Two gripper jaws slide in an open channel, 12.08 mm wide, and this cap closes it from above and holds them down. Measured from the gripper's axis and the cap's underside, two 2.5 mm dowels stand 3.5 mm high at x ±9.5, y −8.2, and four M3 screws with raised countersunk heads come through at x ±15.5, y ±8.65. When the jaws grip, each slider presses up with as much as 130 N, close to the middle. The jaws reach round the cap: their arms pass 5.8 mm above the underside, and their outer limbs come in to x ±22.1. A wall stands behind at y 11.5. The sliders rub on the cap under grease, in dusty air. The yearly need is 500.

Stiffness settles the thickness, because any lift of the cap becomes play at the fingertips. At 4 mm, taken as a beam 31 mm long between the screws and 22.75 mm wide, the cap sees 260 × 31/4 = 2,000 N mm over 61 mm³, or 33 MPa. It bows by about 0.02 mm. That thickness also leaves 1.8 mm under the jaws' arms.

I mill it from 6061-T6 flat bar and face the underside last, since that is the jaws' upper guide. Hard anodising gives it a skin that the steel sliders don't wear quickly.

The plan is 42 x 22.75 mm, which clears the closed jaws by 1.1 mm at each end and the wall by 0.25 mm. Dowel holes of 2.53 mm slip over the pins. The screw holes are countersunk at 90°, and the upper edges have a 1 mm chamfer.

The model, in FreeCAD:

```python
"""Head cap."""

import FreeCAD as App
import Part
from FreeCAD import Vector

PLATE_T = 4  # end plate, housing cover and head cap
BODY_X, BODY_Y = 21, 11.5  # half sizes of the gripper body
HEAD_GAP = 0.25  # gasket, head and cap stand clear of the housing
BIG_EDGE = 1  # chamfers
M3_CLEAR, SINK_D = 3.4, 6.3
DOWEL_SLIP = 2.53


def pair(x, y):
    return [(-x, y), (x, y)]


HEAD_SCREWS = pair(15.5, -8.65) + pair(15.5, 8.65)  # the rear pair stands behind the jaws
CAP_DOWELS = pair(9.5, -8.2)


def outline(corners):
    """A face through (x, y) corners."""
    points = [Vector(x, y, 0) for x, y in corners]
    return Part.Face(Part.makePolygon(points + points[:1]))


def both_sides(half):
    """The whole outline, anticlockwise, from its half at +x."""
    return half + [(-x, y) for x, y in reversed(half)]


CAP_PLAN = both_sides([
    (BODY_X - BIG_EDGE, -BODY_Y),
    (BODY_X, BIG_EDGE - BODY_Y),
    (BODY_X, BODY_Y - HEAD_GAP - BIG_EDGE),
    (BODY_X - BIG_EDGE, BODY_Y - HEAD_GAP),
])

cap = outline(CAP_PLAN).extrude(Vector(0, 0, PLATE_T))
top_edges = [e for e in cap.Edges if e.CenterOfMass.z > PLATE_T - 0.001]
cap = cap.makeChamfer(BIG_EDGE, top_edges)

sink_depth = (SINK_D - M3_CLEAR) / 2  # 90 degree countersink
for x, y in HEAD_SCREWS:
    cap = cap.cut(Part.makeCylinder(M3_CLEAR / 2, PLATE_T + 2, Vector(x, y, -1)))
    cap = cap.cut(Part.makeCone(M3_CLEAR / 2, SINK_D / 2, sink_depth, Vector(x, y, PLATE_T - sink_depth)))
for x, y in CAP_DOWELS:
    cap = cap.cut(Part.makeCylinder(DOWEL_SLIP / 2, PLATE_T + 2, Vector(x, y, -1)))

result = cap
Part.show(result)
```
